Four identical hinge pins join the arms of a toy robot, 200,000 a year. A child pushes them in by thumb, with no tool, and they must not work loose.

Each pin passes a fork and an eye. Measured from the fork's outer face: first lug 0 to 2.4 mm, hole 3.06 mm; eye 4 mm thick, floating between 2.4 and 7.2 mm, hole 3.2 mm (in two of the four, a slot of that width); second lug 7.2 to 9.6 mm, hole 2.56 mm. The arm swings about 15 degrees on it. The eye pulls sideways with up to 53 N. Some pins go in from above and others from below, so gravity can't be counted on to hold them.

The second hole is smaller than the first, so the pin is stepped: 3 mm through the first lug and eye, 2.5 mm in the second lug. A snap at the far end holds it either way up.

Two barbs, 3.2 mm across, catch behind the second lug. To pass its 2.56 mm hole they must close by 0.77 mm, since their corners touch first. Each sits on an arm that springs from the tip of the nose and points back at the lug, 4 mm long and 0.6 mm thick at its root. An arm gives 0.39 mm at 3.6 mm from its root, which takes about 1 N, well within a thumb's push, and stretches it by some 1.5 × 0.6 × 0.39 / 3.6² = 2.7%; in a snap, acetal bears about 6%. Behind the lug, a pull on the pin only spreads the arms. Acetal suits this springing and runs well as a hinge.

The core between the arms is 0.6 mm thick. A core of 1 mm would leave slots of only 0.15 mm at the arms' roots, too thin for the tool's steel; now they are 0.3 mm or more. The nose stands 5.3 mm out of the fork, where the arm leaves it room. Its tip narrows to 1.7 mm, because it must find the second hole before the 3 mm part has entered the first.

The weakest shear section is the 2.5 mm part in the second lug, 4.9 mm². Half the load there gives 26.5 / 4.9 = 5.4 MPa.

Bending is worse. It peaks in the middle of the eye at 26.5 × (1.2 + 0.4 + 1) = 69 N mm. A plain split pin, with a 1 mm slit long enough to spring, would be parted there, and nothing would keep the slit in line with the pull. When it lay across, each leg would bend alone, and their section moduli add up to only 0.49 mm³: 69 / 0.49 = 140 MPa, twice the 65 MPa or so at which acetal yields. So the pin is solid through both lugs, down to 9.6 mm under the head, and bears 69 / 2.65 = 26 MPa. Where its 2.5 mm part starts, 1.4 mm from the middle of the second lug, it bears 26.5 × 1.4 / 1.53 = 24 MPa. The core and the arms lie beyond the second lug, where the eye's pull doesn't reach them.

The barbs sit 9.9 mm under the head, so the 9.6 mm fork has 0.3 mm of play. The head is 5.2 mm across for the thumb. The pin is injection moulded in a tool split along its axis, which frees the barbs and the slots behind them.

CAD program (build123d, mm):

```python
"""Arm pin. A stepped pin that a thumb pushes through fork and eye, with two barbs on spring arms."""

import math
from build123d import *

FRONT, PLAN = Plane.XZ, Plane.XY  # sketches read (x, z) and (x, y)
PIN_D = 3
EYE_T = 4
FORK_T = 2.4
PIN_END_D = 2.5
PIN_BARB_D = 3.2
PIN_STEP, PIN_GRIP, PIN_TIP = FORK_T + EYE_T + 0.6, 2 * FORK_T + EYE_T + 1.1, 5  # lengths under its head, and of its nose
PIN_ARM, PIN_CORE = (4, 0.6), 0.6  # length and root thickness of the arms that carry the barbs, and thickness of the core between them


def rect(u0, u1, v0, v1):
    return ((u0, v0), (u1, v0), (u1, v1), (u0, v1))


def shrunk(outline, by):
    """The outline with every side moved in."""
    points = [Vector(p) for p in outline]
    turn = math.copysign(90, sum(a.cross(b).Z for a, b in zip(points, points[1:] + points[:1])))
    inward = [(b - a).normalized().rotate(Axis.Z, turn) for a, b in zip(points, points[1:] + points[:1])]
    return [tuple(p + (m + n) * by / (1 + m.dot(n)))[:2] for p, m, n in zip(points, inward[-1:] + inward, inward)]


def slope(length, draft):
    return abs(length) * math.tan(math.radians(draft))


def prism(plane, start, end, outline, draft=0):
    """An outline extruded from one offset of the plane to another; draft narrows it toward the end."""
    with BuildPart() as feature:
        with BuildSketch(plane.offset(start)):
            Polygon(*outline, align=None)
        if draft:
            with BuildSketch(plane.offset(end)):
                Polygon(*shrunk(outline, slope(end - start, draft)), align=None)
            loft(ruled=True)
        else:
            extrude(amount=end - start, dir=plane.z_dir)
    return feature.solid()


def turned(profile, plane=PLAN, arc=360):
    """A profile of (radius, height) revolved about the plane's normal."""
    with BuildPart() as feature:
        with BuildSketch(Plane(plane.origin, plane.x_dir, -plane.y_dir)):
            Polygon(*profile, align=None)
        revolve(axis=Axis(plane.origin, plane.z_dir), revolution_arc=arc)
    return feature.solid()


r, neck, barb, end = PIN_D / 2, PIN_END_D / 2, PIN_BARB_D / 2, -PIN_GRIP - PIN_TIP
(length, thick), core = PIN_ARM, PIN_CORE / 2
root = -PIN_GRIP - length
# Frees an arm from the core, and its end from the solid part, which stops at the far lug's outer face
slot = ((core, 0.3 - PIN_GRIP), (core, root), (neck - thick, root), (neck - thick + 0.2, -PIN_GRIP), (2, -PIN_GRIP), (2, 0.3 - PIN_GRIP))
with BuildPart() as pin:
    add(turned(((0, end), (neck - 0.4, end), (neck, end + 0.6), (neck, -PIN_STEP), (r, 0.3 - PIN_STEP), (r, 0), (2.6, 0), (2.5, 0.8), (1.6, 1.5), (0, 1.5))))
    add(turned(((0, -PIN_GRIP - 2.4), (neck - 0.1, -PIN_GRIP - 2.4), (barb, -PIN_GRIP - 0.4), (barb, -PIN_GRIP), (0, -PIN_GRIP))) & prism(PLAN, end, 0, rect(-3, 3, -0.8, 0.8)))
    add([prism(FRONT, -3, 3, [(side * x, z) for x, z in slot]) for side in (1, -1)], mode=Mode.SUBTRACT)

result = pin.part
```
